A transformer's terminal block needs a conductor that joins two M4 screws: one for a coil lead, one for a cabinet wire. Number a year: 36,000.

From the conductor's middle, the screws are 9 mm either way. Each presses an 8.5 mm square clamp on its top face, at 1.2 N m, and reaches 6 mm below that face. The block is phenolic, moulded round the conductor. A spine 8 mm wide crosses over the middle and must hold it against the screws' torque. Mould pins 5 mm in diameter support it from below, under each screw, and must seal off the thread.

The block's walls leave 9.7 mm across the conductor, and the block is 30 mm wide along it. Current is 11 A continuous, close above a warm coil.

Brass C260 conducts well and can be drawn, so one die can pierce, collar, tap and blank the piece from strip. It is then nickel plated to keep the contact faces clean.

The strip is 1.5 mm thick, which alone would hold only two turns of M4 thread. Collars drawn 1.3 mm down make it 2.8 mm, or four turns. They are 5.5 mm across outside, so a 5 mm pin closes the end of the thread during moulding.

The width is 9 mm, which supports the clamp from side to side and clears the walls. Beside a screw hole 5 × 1.5 = 7.5 mm² remains, and 11 A is only 1.5 A/mm² there. The length of 26 mm reaches 4 mm past each screw's centre, with 2 mm corner radii. A 3 mm hole in the middle fills with phenolic and keys the link under the spine.

The part in OpenSCAD (millimetres):

```openscad
// Link. Contact strip with two tapped collars; the block's spine is moulded over its middle and through the hole there.

$fn = 96;

ROW = 9;
LINK_L = 26;
LINK_W = 9;
LINK_T = 1.5;
LINK_R = 2;
LINK_COLLAR_H = 1.3;
KEY_D = 3;
M4 = 4;
hole = M4;
eps = 0.01;

module strip() {
    linear_extrude(LINK_T)
        difference() {
            offset(r = LINK_R)
                square([LINK_L - 2 * LINK_R, LINK_W - 2 * LINK_R], center = true);
            circle(d = KEY_D);
        }
}

difference() {
    union() {
        strip();
        for (x = [-ROW, ROW])
            translate([x, 0, -LINK_COLLAR_H])
                cylinder(d = M4 + LINK_T, h = LINK_COLLAR_H + eps);
    }
    if (hole > 0)
        for (x = [-ROW, ROW])
            translate([x, 0, -LINK_COLLAR_H - eps])
                cylinder(d = hole, h = LINK_COLLAR_H + LINK_T + 2 * eps);
}
```
